This winding sits on one tooth of a 12-tooth servo motor stator. Four in series make a phase, and each must give about 23.4 V at 200 Hz from a peak tooth flux of 0.88 mWb, carrying 5 A all day and 15 A in bursts. The tooth is 8 mm wide and 65 mm long; with its insulation, copper may start 4.3 mm from the tooth's centre line. Cheeks at radius 31 and 44 from the motor's axis bound it. The next tooth, 30° away, gets the same winding, and the slot between the two opens to the bore by only 2.8 mm. Both ends must come out at the rear, where the links run. Varnish follows. 240,000 a year.

The voltage sets the turns: 23.4/(4.44 × 200 × 0.00088) = 30. The wire is enamelled copper, 0.95 mm bare and 1.01 mm over the enamel, laid straight onto the tooth by a needle winder. At 5 A it carries 5/0.709 = 7.1 A/mm², which relies on varnish and close contact to carry the heat into the iron.

The turns lie in four layers of 11, 10, 7 and 2 at 1.1 mm pitch. Eleven take 12 of the 13 mm between the cheeks. The last two are short and keep to the outer part of the slot, because the slot narrows toward the bore. That leaves a lane of 3.9 mm to the next coil, so the winder's 2.2 mm needle can still pass on the last turns.

All crossovers between turns and layers are at the rear, and the front bends stay low and even. Both tails end 15.5 mm beyond the iron at the rear, long enough to solder the links.

The part in build123d (millimetres):

```python
"""Stator coil. 30 turns of enamelled wire in four layers, with the crossovers and both tails at the rear."""

from build123d import *

SHEET = 0.5
SHEETS = 130
TOOTH_W = 8
LINER_T = 0.25
END_PLATE_T = 2.5
WIRE_D = 1.01
WIRE_PITCH = 1.1
WIRE_FIRST = 32.3
TAIL = 15.5
LAYERS = (range(10, -1, -1), range(0, 10), range(9, 2, -1), range(8, 10))
STACK_L = SHEET * SHEETS
SADDLE_R = TOOTH_W / 2 + LINER_T + 0.05
COIL_TIP = STACK_L + TAIL


def coil_legs():
    """The straight runs of a coil's wire round the tooth on +y, in the order of winding: (x, y, z of the bend at its end)."""
    turns = [(layer, place) for layer, places in enumerate(LAYERS) for place in places]
    legs = []
    for k, (layer, place) in enumerate(turns):
        x, y = SADDLE_R + WIRE_D / 2 + layer * WIRE_PITCH, WIRE_FIRST + place * WIRE_PITCH
        following = turns[min(k + 1, len(turns) - 1)][0]
        legs += [(x, y, 0.5 - END_PLATE_T), (-x, y, STACK_L + END_PLATE_T - 0.5 + WIRE_PITCH * (layer / 2 + following))]
    return legs


legs = coil_legs()
with BuildPart() as coil:
    with BuildLine() as wire:
        at = Vector(*legs[0][:2], COIL_TIP)
        for (x, y, z), (next_x, next_y, _) in zip(legs, legs[1:]):
            Line(at, (x, y, z))
            at = Vector(next_x, next_y, z)
            TangentArc((x, y, z), at, tangent=(0, 0, 1 if z > 0 else -1))
        Line(at, (*legs[-1][:2], COIL_TIP))
    with BuildSketch(Plane((*legs[0][:2], COIL_TIP))):
        Circle(WIRE_D / 2)
    sweep(path=wire.wire(), clean=False)

result = coil.part
```
